- A cradle under a small quadcopter for a second downward sensor, which each research project chooses later.
- Datum: midway between its two fixing points on the plate's underside, z = 0 on that face.
- Fixing: bosses at x = ±10, y = 0, for 2.2 x 9.5 mm thread-forming screws from below. The bosses are 6 mm deep.
- Sensor: up to 17 mm wide along y and 6 mm high, 10 g. It may be borne under its middle and looks down past that support. It slides in along x.
- Ground at z = -25; the battery's strap at x = -22.
- Load: 0.5 N in a hard landing.
- Ten a year, outdoors.

Since the sensor isn't known, I make an open cradle and no fitted housing. A 27 x 22 mm base carries two 2 mm cheeks, 18 mm apart, joined below by a strip 7 mm wide. The space inside is 8.5 mm high, 6.7 mm under the screw heads, and open at both ends, so a sensor slides in and looks down beside the strip. With nothing more it would slide out again in flight, and tape on the strip would catch it on the way in, as a 6 mm sensor has only 0.7 mm to spare under the screw heads. So each cheek has a slot, 3 mm wide and 7.5 mm high from the strip up, for a 2.5 mm cable tie that goes over the sensor, out through the slots and round under the strip. Drawn to 5 N, the tie presses a 6 mm sensor down with about 9 N; at a friction of 0.2 the strip alone then holds 1.8 N, against the 0.5 N of a hard landing. The tie is fitted once the sensor is in, and is cut to change it.

The strip's underside is 15.5 mm under the plate, 9.5 mm off the ground; the tie under it, 1.1 mm thick, leaves 8.4 mm. The cheeks taper toward the strip to save material.

The base is 2 mm thick and stands off on two 3 mm bosses. The screws pass through 5 mm and hold 4.5 mm in the plate, short of the 6 mm available. Their heads lie inside the cradle, so they go in before the sensor.

The load is tiny. PETG on a filament printer is the cheapest answer, printed on one cheek with support under the other and under the two bosses.

The model, in build123d:

```python
"""Sensor bracket. An empty cradle for a second downward sensor; z = 0 lies against the plate's bosses."""

from build123d import *

BRACKET_SIZE = (27, 22)
BRACKET_DEPTH = 15.5
BRACKET_SCREW_XS = (-10, 10)
TIE_SLOT = (3, 7.5)  # width and height, for a 2.5 mm cable tie over the sensor and under the strip
BOSS_D = 5
SCREW_CLEARANCE = 2.5
UP = (Align.CENTER, Align.CENTER, Align.MIN)
DOWN = (Align.CENTER, Align.CENTER, Align.MAX)

length, width = BRACKET_SIZE
with BuildPart() as bracket:
    with BuildSketch(Plane.XY.offset(-3)):
        RectangleRounded(length, width, 2)
    extrude(amount=-2)
    with BuildSketch(Plane.XZ):
        Polygon((-length / 2 + 2, -4), (-6, -BRACKET_DEPTH), (3, -BRACKET_DEPTH), (4, -BRACKET_DEPTH + 6), (length / 2 - 4.5, -4), align=None)
    extrude(amount=width / 2, both=True)
    with Locations((0, 0, -5)):
        Box(length, width - 4, BRACKET_DEPTH, align=DOWN, mode=Mode.SUBTRACT)
    with Locations((-1.5, 0, -BRACKET_DEPTH)):
        Box(7, width - 1, 2, align=UP)
    with Locations((-1.5, 0, 2 - BRACKET_DEPTH)):  # tie slots through both cheeks, from the strip up
        Box(TIE_SLOT[0], width + 2, TIE_SLOT[1], align=UP, mode=Mode.SUBTRACT)
    with Locations(*[(x, 0) for x in BRACKET_SCREW_XS]):
        Cylinder(BOSS_D / 2 + 0.2, 3, align=DOWN)
        Cylinder(SCREW_CLEARANCE / 2, 5, align=DOWN, mode=Mode.SUBTRACT)

result = bracket.part
```
